We need the core of a 65 mm drive wheel for a floor robot; a soft tyre, 18.3 mm wide, is moulded onto it afterwards. Sizes run along the axle from the wheel's closed face toward the gearbox. The steel shaft begins at 2 mm: it is 3.5 mm thick and knurled for 6.6 mm, 3.7 mm across the knurl, then 4 mm. It runs in a bush whose end is at 13.6 mm. Round the bush, a boss about 9.3 mm across stands out from the gearbox, whose wall is at 20 mm, back to 13.8 mm. A second boss on that wall, 5.4 mm across and 14.4 mm from the axle's centre, stands out back to 18.2 mm; the turning wheel must clear it. One wheel may have to carry 23 N and pass on 0.4 N m. Hair from the floor must be kept away from the bush. 200,000 a year.

The hub is a cup, open toward the gearbox, so that the bush can reach inside it. The tyre's middle then lies only about 3 mm beyond the end of the bush, and 23 N hardly bends the shaft. ABS is stiff enough and takes the tyre's mould.

The rim has a 28 mm radius and a wall of about 2.6 mm, with a flange on the closed side for the tyre to bear against. Six spokes, 1.8 mm thick, tie it to the centre.

The central boss has a 3.46 mm bore that is pressed onto the knurl. Further up it widens, to clear the 4 mm shaft, and it ends 0.3 mm short of the bush.

A ring round this boss laps the gearbox's boss by 4.7 mm with about 0.5 mm of gap. Hair has to find its way through that before it reaches the bush. The closed face carries two shallow ring grooves.

CAD program (CadQuery, mm):

```python
"""Wheel hub."""

import math
import cadquery as cq

THIN = 1.6
DRAFT, LEAST_DRAFT = 1.0, 0.6
LAND = 2.9  # the bore's press seat, without draft, is twice this and 0.4 long
HUB_R = 28
WHEEL_X = 87.6
TYRE_W = 18.3
HUB_FLANGE = 1.2
ARM_X = 107.6
BUSH_L = 8
SHAFT_D = 4
SHAFT_FROM = -18
HUB_END = (3.5, 6.6)


def spin(*corners):
    """Revolves a (radius, z) profile about z."""
    return cq.Workplane("XZ").polyline(corners).close().revolve(360, (0, 0, 0), (0, 1, 0))


def make_wheel_hub():
    """Drawn from its closed inboard face."""
    width, floor, boss_top = HUB_FLANGE + TYRE_W, ARM_X - WHEEL_X + SHAFT_FROM, ARM_X - WHEEL_X + THIN - BUSH_L - 0.3
    hub = spin((0, 0), (HUB_R + 1.6, 0), (HUB_R + 1.6, HUB_FLANGE), (HUB_R, HUB_FLANGE), (HUB_R - 0.25, width), (HUB_R - 2.6, width), (HUB_R - 2.9, 2.8), (0, 2.8))
    hub = hub.edges(cq.selectors.RadiusNthSelector(0)).fillet(1)
    hub = hub.faces("<Z").edges("%CIRCLE").fillet(0.6)
    for outer, inner in ((49, 47), (12, 10)):
        hub = hub.cut(cq.Workplane("XY").circle(outer / 2).circle(inner / 2).extrude(0.4))

    # boss, hair shield and spokes
    base = cq.Workplane("XY", origin=(0, 0, 1))
    spoke_from, spoke_to = 5.8, HUB_R - 1.2
    spokes = (
        base.polarArray((spoke_from + spoke_to) / 2, 0, 360, 6)
        .rect(spoke_to - spoke_from, 1.8)
        .extrude(width - 4, taper=LEAST_DRAFT)
    )
    lean = (width - 2) * math.tan(math.radians(DRAFT))
    shield = spin((4.9, 1), (6.8, 1), (6.8 - lean, width - 1), (4.9 + lean, width - 1))
    boss = base.circle(7.8 / 2).extrude(boss_top - 1, taper=DRAFT)
    foot = base.circle(10.4 / 2).extrude(3.5)
    hub = hub.union(spokes).union(shield).union(boss).union(foot)

    seat_r, mouth_r = (HUB_END[0] - 0.04) / 2, (SHAFT_D + 0.22) / 2
    seat_top = floor + 2 * LAND + 0.4
    throat_r = mouth_r - (boss_top - seat_top) * math.tan(math.radians(1.5))
    bore = spin((0, floor), (seat_r, floor), (seat_r, seat_top), (throat_r, seat_top), (mouth_r, boss_top), (0, boss_top))
    return hub.cut(bore)


result = make_wheel_hub()
```
